This part is the body of a small lifting drive on the front of a grinder's sliding shield. A nut on a Tr28 x 5 screw moves a ram up and down in it. Datums are the screw's axis and the part's underside.

- Shield: 12 mm plate, 40 mm behind the axis, with four screw holes for M10, 46 mm to either side, 40 and 120 mm up.
- Nut: flange 58 mm across and 20 mm thick, resting level with the underside at zero. It must stop after 60 mm of rise.
- A bearing block sits 160 mm up, and a guide closes the underside. Both have M6 holes 64 mm to either side, 75 mm ahead and 18 mm behind.
- An M12 x 1 sensor from the right must see the flange's middle at zero.
- A work lamp sits in front, 86 mm up, on four M4 screws in a 48 mm square. Its lead leaves to the right.
- A jam lets the drive push with 9 kN.
- 40 a year, in abrasive dust.

Bearing block, guide, lamp, sensor and shield all meet here, so I use a solid block of S235, 144 x 123 x 160 mm. It is sawn, faced on six sides, bored and tapped. It weighs about 19 kg, but at 40 a year it saves a welded box and its machining.

The bore is 62 mm wide for 80 mm, then 40 mm. The nut's flange is 20 mm thick, so it meets the shoulder after exactly 60 mm. The ring of contact is 1385 mm², and 9 kN press it with 6.5 N/mm².

If the ram's load jams, the 9 kN act 40 mm in front of the shield: 360 N m. Over the 80 mm between the screw rows that is 4.5 kN, or 2.25 kN for each M10 screw.

The sensor's thread enters 10 mm above the underside, at half the flange's thickness. The lamp's lead enters a 30 mm pocket and leaves by a 12 mm cross hole. The pocket stops 10 mm short of the main bore.

CAD program (OpenSCAD, mm):

```openscad
// Trim housing, drawn where it stands in the machine: the screw's axis is at x = 0, y = -65,
// the underside at z = 1652, and the front looks to -y.

$fn = 96;
eps = 0.01;

WEAR = 60;
SHIELD_Y = [-25, -13];
TRIM_Y = -65;
TRIM_X = 72;
TRIM_FRONT = -148;
TRIM_HOUSING_Z = 1652;
TRIM_TOP_Z = 1812;
TRIM_NUT_FLANGE = [58, 20];
LAMP_Z = 1738;
PITCH = [[4, 0.7], [6, 1], [10, 1.5]];
SENSOR_D = 12;
TRIM_CORNERS = [[-TRIM_X + 8, TRIM_X - 8], [TRIM_FRONT + 8, SHIELD_Y[0] - 22]];

// A hole down along -z from the face at z = 0.
module drill(d, depth) {
    translate([0, 0, -depth])
        cylinder(d = d, h = depth + eps);
}

// A tapped hole for a screw that clamps the thickness grip.
module tapped(d, length, grip) {
    drill(d, length - grip + 3 * lookup(d, PITCH));
}

module outline() {
    r = 4;
    hull() {
        for (x = [-TRIM_X + r, TRIM_X - r])
            translate([x, TRIM_FRONT + r])
                circle(r);
        translate([-TRIM_X, SHIELD_Y[0] - 1])
            square([2 * TRIM_X, 1]);
    }
}

module ram_bore() {
    shoulder = TRIM_HOUSING_Z + TRIM_NUT_FLANGE[1] + WEAR;
    translate([0, TRIM_Y, 0]) {
        translate([0, 0, TRIM_HOUSING_Z - eps])
            cylinder(d = TRIM_NUT_FLANGE[0] + 4, h = shoulder - TRIM_HOUSING_Z + eps);
        translate([0, 0, shoulder - eps])
            cylinder(d = 40, h = TRIM_TOP_Z - shoulder + 2 * eps);
    }
}

module trim_housing_screws() {
    for (x = [-46, 46], z = [TRIM_HOUSING_Z + 40, TRIM_TOP_Z - 40])
        translate([x, SHIELD_Y[0], z])
            rotate([-90, 0, 0])
                tapped(10, 30, SHIELD_Y[1] - SHIELD_Y[0]);
}

module corner_screws() {
    for (x = TRIM_CORNERS[0], y = TRIM_CORNERS[1]) {
        // ram guide
        translate([x, y, TRIM_HOUSING_Z])
            rotate([180, 0, 0])
                tapped(6, 16, 8);
        // trim top
        translate([x, y, TRIM_TOP_Z])
            tapped(6, 60, 48);
    }
}

module lamp() {
    translate([0, TRIM_FRONT, LAMP_Z])
        rotate([90, 0, 0]) {
            for (x = [-24, 24], y = [-24, 24])
                translate([x, y, 0])
                    tapped(4, 20, 8);
            drill(30, 42);  // the lamp's lead
            translate([TRIM_X, 0, -30])
                rotate([0, 90, 0])
                    drill(12, TRIM_X);
        }
}

// faces the middle of the nut's flange at zero
module trim_switch() {
    translate([TRIM_X, TRIM_Y, TRIM_HOUSING_Z + TRIM_NUT_FLANGE[1] / 2])
        rotate([90, 0, 90])
            drill(SENSOR_D, TRIM_X);
}

difference() {
    translate([0, 0, TRIM_HOUSING_Z])
        linear_extrude(TRIM_TOP_Z - TRIM_HOUSING_Z)
            outline();
    ram_bore();
    trim_housing_screws();
    corner_screws();
    lamp();
    trim_switch();
}
```
